The frame of a low indoor robot that carries 1,500 kg needs a long upright wall along each side, 400 a year. Both are one piece, the right one turned half round. On the left, with x forward from the robot's middle and heights from the floor, it stands on a base plate (top at 29.8 mm, slots 40.6 x 5.4 mm at x = ±130 and ±470); cross walls meet it at x = ±205, axle bridges are welded to it at x = ±(299 to 305) and ±(497 to 503), from 192 mm high (134 on the -x side) to 260, and a tray hangs on four M4 screws at x = -280 and 252, 55 and 145 mm high. A spring seat is welded to its inner face from x = -497 to -305, 140 to 150 mm high, and so are two lugs for a deck at x = ±(140 to 170), 126.5 to 136 mm high; the deck lies on them, 2.5 mm off the wall. Each end is held up with about 6 kN at x = ±400 while the lift presses at ±150; cable bundles cross at x = -400, ±255, ±150 and 0, 178 mm high, and fitters must reach over its middle, which may rise to 210 mm.

The wall must be deep where the bridges land and low where hands reach in. I cut it from 4.76 mm S355 by laser: it is flat, it welds well, and the thickness takes an M4 thread for the tray.

It is 1,020 mm long. Both ends stand 260 mm high from x = 285 outward, so each bridge is welded over its full end. The top slopes down to 208 mm between x = ±205. Four tabs drop 3.8 mm into the base plate's slots and locate the wall for welding without showing below.

Six slots of 80 x 38 mm pass the cables, and windows along the lower half, and one above them at x = 400, take out weight. In plain bending, the weakest sections are at x = ±128, where a cable slot begins above a window's end. There the full 6 kN × 250 mm = 1.5 kNm gives about 110 MPa, a third of the yield stress, without counting the base plate's help.

Some welds need room beside the openings. The deck's lugs reach 3.5 mm below the top edge of the two inner windows, so these windows end at x = ±130, 10 mm short of the lugs. If they ran on to ±165, 19 of each lug's 30 mm would have no wall beneath them for a fillet, and above them the deck is in the way. The slots at x = ±255 end 5 mm from the cross walls and, on the -x side, under 4 mm from a bridge, and their grommets cover 2 mm of that. So I leave out the fillets on those faces from 165 to 191 mm high; the faces turned away from the slots are welded throughout, but for the 10 mm where the spring seat fills that bridge's corner. That bridge still has 90 of its end's 126 mm welded on both faces.

The model, in CadQuery:

```python
"""Girder. Tapped for the power tray."""

import cadquery as cq

PLATE_5 = 4.76

FLOOR_GAP = 25
BASE = PLATE_5
BASE_TOP = FLOOR_GAP + BASE
DOOR_X = 14
WHEEL_X = 400
GIRDER_END = 510
GIRDER_TOP = 208
CROSS_X = 205
TOWER_X, TOWER_TOP = 285, 260
WALL = PLATE_5
TAB = 40
WINDOW_R = 16
GIRDER_TABS = (-470, -130, 130, 470)
GIRDER_WINDOWS = [(side * x, 100, length, 60) for side in (-1, 1) for x, length in ((82.5, 95), (258, 64), (400, 160))] + [(WHEEL_X, 195, 140, 70)]  # x, z, length, height; the inner ones end short of the deck's lugs
GROMMET = (80, 38)
GROMMET_Z = 178
GIRDER_GROMMETS = (-WHEEL_X, -255, -150, 0, 150, 255)  # beside those at 255, the near fillets are left out from 165 to 191 high
TRAY_Z = 100
TRAY_HOLES = (2 * 266, 2 * 45)


def window(x, z, length, height):
    """A round-cornered block that cuts one window."""
    return (
        cq.Workplane("XY")
        .center(x, z)
        .rect(length, height)
        .extrude(WALL)
        .edges("|Z")
        .fillet(WINDOW_R)
    )


half = [(GIRDER_END, BASE_TOP), (GIRDER_END, TOWER_TOP), (TOWER_X, TOWER_TOP), (CROSS_X, GIRDER_TOP)]

# x along the wall and y the height, with tabs that drop into the base plate
girder = (
    cq.Workplane("XY")
    .polyline(half + [(-x, z) for x, z in half[::-1]])
    .close()
    .extrude(WALL)
    .pushPoints([(x, BASE_TOP - (BASE - 1) / 2) for x in GIRDER_TABS])
    .rect(TAB, BASE - 1)
    .extrude(WALL)
)

for x, z, length, height in GIRDER_WINDOWS:
    girder = girder.cut(window(x, z, length, height))

girder = (
    girder
    .pushPoints([(x, GROMMET_Z) for x in GIRDER_GROMMETS])
    .slot2D(*GROMMET)
    .cutBlind(WALL)
    .center(-DOOR_X, TRAY_Z)
    .rarray(*TRAY_HOLES, 2, 2)
    .circle(4 / 2)
    .cutBlind(WALL)
)

result = girder
```
